- A two-armed lever on the front of a pole-mounted circuit breaker. A lineman pulls its right ring down with a hook stick to close, and its left ring to trip. 1,000 a year.
- Datum: the pivot axis and the box's mid-plane.
- The shaft has a shoulder 140 mm out from the mid-plane, and beyond it an 11.8 mm square milled from 16 mm round, 2.8 mm long.
- At each end sits a steel pull ring, 64 mm outside, of 5 mm wire, centred 115.5 mm from the pivot.
- Each arm shows a tag of 45 x 30 mm, held by two 2 mm rivets 38 mm apart.
- 40 mm left of the pivot a conduit elbow stands behind the arm. It reaches 140.5 mm out from the mid-plane.
- It swings 15° each way. Barred, it must bear 250 N at a ring: 29 N m.
- Sun, frost and rain.

The rocker is one strip of 3 mm S355, 30 mm wide, laser-cut and bent, then powder-coated with its rings welded on.

The square hole sets the steel. With 29 N m shared by half of each side, the pressure averages 28,900 / (4 x 3.6 x 5.4 x 2.8) = 133 MPa and reaches about twice that at the corners, above the yield of mild steel. Bending across the hole is only 28,900 / 421 mm³ = 69 MPa.

A flat lever would lie 140 mm out and have no clearance from the elbow as its left arm rises. Between 16 and 34 mm from the pivot each arm therefore steps outward by 7 mm, which leaves over 6 mm of air.

Each end is hollowed to a 32 mm radius, so the ring beds in it along the weld. Between step and hollow there is a flat for the tag, centred 60 mm from the pivot, with 2.1 mm rivet holes.

CAD program (CadQuery, mm):

```python
"""Rocker. The pivot is the Z axis, which points outward, and Y is up. Z = 0 is the back face at the hub, which lies on the shaft's shoulder, 140 mm out from the box's mid-plane."""

from math import atan2, tan
import cadquery as cq

SIDES = (-1, 1)
LEVER_SQUARE = 12
LEVER_WIDE = 30
LEVER_THICK = 3
ROCKER_ARM = 86
ROCKER_JOGGLE = (16, 34, 7)
RING_D = 64
RING_OUT = 29.5
TAG_RIVETS = 38
TAG_INSET = 26
RIVET_HOLE = 2.1
ROOT_RADIUS = 0.6

start, end, out = ROCKER_JOGGLE
top = out + LEVER_THICK
shift = LEVER_THICK / 2 * tan(atan2(out, end - start) / 2)

# The bends of one arm: (x, z, corner radius)
lower = [(start + shift, 0, 2 * LEVER_THICK), (end + shift, out, LEVER_THICK)]
upper = [(end - shift, top, 2 * LEVER_THICK), (start - shift, LEVER_THICK, LEVER_THICK)]
half = [p[:2] for p in lower] + [(ROCKER_ARM, out), (ROCKER_ARM, top)] + [p[:2] for p in upper]

rocker = (
    cq.Workplane("XZ")
    .polyline(half + [(-x, z) for x, z in half[::-1]])
    .close()
    .extrude(LEVER_WIDE / 2, both=True)
)
for x, z, radius in lower + upper:
    for side in SIDES:
        rocker = rocker.edges(cq.selectors.NearestToPointSelector((side * x, 0, z))).fillet(radius)

square_hole = (
    cq.Workplane("XY")
    .box(LEVER_SQUARE, LEVER_SQUARE, LEVER_THICK, centered=(True, True, False))
    .edges("|Z")
    .fillet(ROOT_RADIUS)
)
rivet_holes = (
    cq.Workplane("XY")
    .pushPoints([
        (side * (ROCKER_ARM - TAG_INSET) + way * TAG_RIVETS / 2, 0)
        for side in SIDES
        for way in SIDES
    ])
    .circle(RIVET_HOLE / 2)
    .extrude(2 * top, both=True)
)
rings = (
    cq.Workplane("XY")
    .pushPoints([(side * (ROCKER_ARM + RING_OUT), 0) for side in SIDES])
    .circle(RING_D / 2)
    .extrude(2 * top, both=True)
)

result = rocker.cut(square_hole).cut(rivet_holes).cut(rings)
```
